This part ties the two sides of a nursery chest together at the rear, just under the top, and anchors the two wall straps. Measure down from the top's underside and sideways from the chest's middle.

- The sides' inner faces are at ±464 mm. From each come a 34 mm cam bolt, 56 down, and an 8 x 30 dowel, 24 down.
- The top sends down two more cam bolts at ±192.
- All of these lie 9 mm in front of the 3 mm back panel, which covers the rear face.
- The straps' 4.2 mm screws come through the back at ±238, 40 down, and reach 14 mm past it.
- The top drawer stops 22 mm in front of the back panel. Windows in the back begin 131 down and must stay clear.

A strap may pull with 267 N, downward and 13 degrees toward the wall. The part must also store six blanks for 5 mm holes, with shanks 6 mm long. Indoor use; 5,000 a year.

The strap's pull is mostly downward, so a board on edge suits it. I use painted MDF strip, 18 x 80 mm with R1 edges, sawn to 928 mm. It leaves 4 mm to the drawer and ends well above the windows.

With 260 N of the pull acting down, 226 mm from one end, the bending moment is 44 Nm. Over 18 x 80² / 6 = 19,200 mm³ that gives 2.3 N/mm². The other 60 N, toward the wall, bends the board flatwise with 10.3 Nm; over 80 x 18² / 6 = 4,320 mm³ that adds 2.4 N/mm². Together they make 4.7 N/mm², which is low for MDF.

Four 15.25 mm cam bores, 34 mm from the ends and the top edge, open to the front, since the back panel covers the other face. They are 13.5 mm deep and leave 4.5 mm of board. Each end also has an 8 mm dowel hole, 20 deep.

The strap screws get 2.8 mm pilots, 14 deep from the rear. Six 5 mm holes, 12 deep and 32 apart, hold the blanks in the front face, where they can be reached with the drawer out.

CAD program (FreeCAD, mm):

```python
"""Cross rail. The origin is in its middle, 40 mm below the top's underside; Z points up and the front faces -Y."""

import FreeCAD as App
import Part
from FreeCAD import Vector

WIDTH = 964
BOARD = 18
EDGE_R = 1
INNER_X = WIDTH / 2 - BOARD
RAIL_H = 80
RAIL_CAM_Z, RAIL_DOWEL_Z, CROSS_TIE_X = 24, 56, 192
BLANK_PITCH, BLANK_Z = 32, RAIL_H / 2 - RAIL_CAM_Z  # six blanks for the top's 5 mm holes wait in the cross rail
BACK_LAP = 11
BACK_SPLIT = 2
BACK_W = INNER_X + BACK_LAP - BACK_SPLIT / 2
BACK_X = (BACK_W + BACK_SPLIT) / 2
CAM_BORE = 15.25
CAM_REACH = 34
CAM_BELOW_AXIS = 4.5
SYSTEM_HOLE = 5
DOWEL_D = 8
FACE_DEEP = 12
EDGE_DEEP = 20
PILOT = 2.8
STRAP_PILOT_DEEP = 14
BOTH = (-1, 1)

FRONT_Y = -BOARD / 2
BACK_Y = BOARD / 2
TOP_Z = RAIL_H / 2

# cams: two for the sides, two for the top
CAMS = [(s * (INNER_X - CAM_REACH), RAIL_CAM_Z - RAIL_H / 2) for s in BOTH]
CAMS += [(s * CROSS_TIE_X, RAIL_H / 2 - CAM_REACH) for s in BOTH]

rail = Part.makeBox(2 * INNER_X, BOARD, RAIL_H, Vector(-INNER_X, FRONT_Y, -RAIL_H / 2))
rail = rail.makeFillet(EDGE_R, [e for e in rail.Edges if e.BoundBox.XLength > INNER_X])
holes = [
    Part.makeCylinder(CAM_BORE / 2, BOARD / 2 + CAM_BELOW_AXIS, Vector(x, FRONT_Y, z), Vector(0, 1, 0))
    for x, z in CAMS
]

# bolts from the top
for s in BOTH:
    holes.append(Part.makeCylinder(DOWEL_D / 2, CAM_REACH, Vector(s * CROSS_TIE_X, 0, TOP_Z), Vector(0, 0, -1)))

# a bolt and a dowel in each end
for s in BOTH:
    for z, depth in ((RAIL_CAM_Z, CAM_REACH), (RAIL_DOWEL_Z, EDGE_DEEP)):
        holes.append(Part.makeCylinder(DOWEL_D / 2, depth, Vector(s * INNER_X, 0, z - RAIL_H / 2), Vector(-s, 0, 0)))

# pilots for the strap screws
for s in BOTH:
    holes.append(Part.makeCylinder(PILOT / 2, STRAP_PILOT_DEEP, Vector(s * BACK_X, BACK_Y, 0), Vector(0, -1, 0)))

for i in range(6):
    x = (i - 2.5) * BLANK_PITCH
    holes.append(Part.makeCylinder(SYSTEM_HOLE / 2, FACE_DEEP, Vector(x, FRONT_Y, BLANK_Z), Vector(0, 1, 0)))

result = rail.cut(holes)
Part.show(result)
```
